The fork tilt cylinder of a reach truck pushes against its carriage through a pin. Two equal supports, one on each side of the cylinder's eye, must take that push. Dimensions in mm from the pin's axis.

- Pin: 25 across, horizontal. The supports stand 34 apart.
- Carriage floor: top face 65 below the axis; it ends 22 behind it.
- Anchor plate: underside 95 above the axis.
- Cylinder barrel: 85 across, starting 24 ahead of the axis, so it overlaps both supports seen from the front.
- Greatest push: 62 kN horizontally astern, shared by the pair, reached if the forks jam under a rack beam.
- The holes are reamed in line after welding.
- 600 a year.

A lug standing only on the floor would be a cantilever. Since a plate lies above as well, each support spans the full 160 mm between them and is welded at both ends.

Each takes 31 kN. As a beam held at both ends, it sees 710 N m at the floor and 577 N m at the pin. The barrel limits the width: 22 mm ahead of the axis leaves 2 mm of air, and the floor ends 22 mm behind. So the strap is 44 mm wide.

With 15 mm S355 the stress is 710,000 / 4,840 = 147 MPa at the floor. Across the 25 mm hole it is 146 MPa, so neither place is oversized. Floor and anchor plate can twist a little, though, so the ends are not held fully and the section at the pin takes more. With no hold at all it would see 31 kN x 65 x 95 / 160 = 1,196 N m, or 1,196,000 / 3,952 = 303 MPa, still under the 355 MPa at which S355 yields. The pin presses on its hole with 83 MPa.

The shape is a plain laser-cut rectangle with one hole, which is reamed with a small lead-in for the pin.

The model, in build123d:

```python
"""Tilt strap, drawn lying on its side: the origin is on the pin's axis, and y points up."""

from build123d import *

DOWN = (0, 0, -1)
LEAD_IN = 1


def both(offset, centre=0):
    return (centre - offset, centre + offset)


CLEVIS_D = 25
LUG_T = 15
LUG_R = 22
CARRIAGE_FLOOR_TOP = 170
ANCHOR_PLATE_Z = 330
TILT_Z = 235


def frame(origin, z_dir, x_dir=None):
    return Location(Plane(origin, x_dir=x_dir or ((0, 1, 0) if abs(z_dir[0]) > 0.5 else (1, 0, 0)), z_dir=z_dir))


def span(u0, u1, v0, v1, radius=0, mode=Mode.ADD):
    with Locations(((u0 + u1) / 2, (v0 + v1) / 2)):
        if radius:
            RectangleRounded(abs(u1 - u0), abs(v1 - v0), radius, mode=mode)
        else:
            Rectangle(abs(u1 - u0), abs(v1 - v0), mode=mode)


def shape(*corners, mode=Mode.ADD):
    Polygon(*corners, align=None, mode=mode)


def seat(d, start, way, length, chamfers=1):
    """A fitted hole, with a lead-in at its mouth or at both ends."""
    r, far = d / 2, LEAD_IN * (chamfers - 1)
    end = [(r, length - far), (r + far, length)] if far else [(r, length)]
    revolve(frame(start, way) * half_section((0, 0), (r + LEAD_IN, 0), (r, LEAD_IN), *end, (0, length)), Axis(start, way), mode=Mode.SUBTRACT)


def seats(d, spots, t, chamfers=1):
    for u, v in spots:
        seat(d, (u, v, t), DOWN, t, chamfers)


def half_section(*corners):
    """Radius and height of each corner, for a revolve about z."""
    with BuildSketch(Plane.XZ) as section:
        shape(*corners)
    return section.sketch


with BuildPart() as part:
    with BuildSketch():
        span(*both(LUG_R), CARRIAGE_FLOOR_TOP - TILT_Z, ANCHOR_PLATE_Z - TILT_Z)
    extrude(amount=LUG_T)
    seats(CLEVIS_D, [(0, 0)], LUG_T)

result = part.part
```
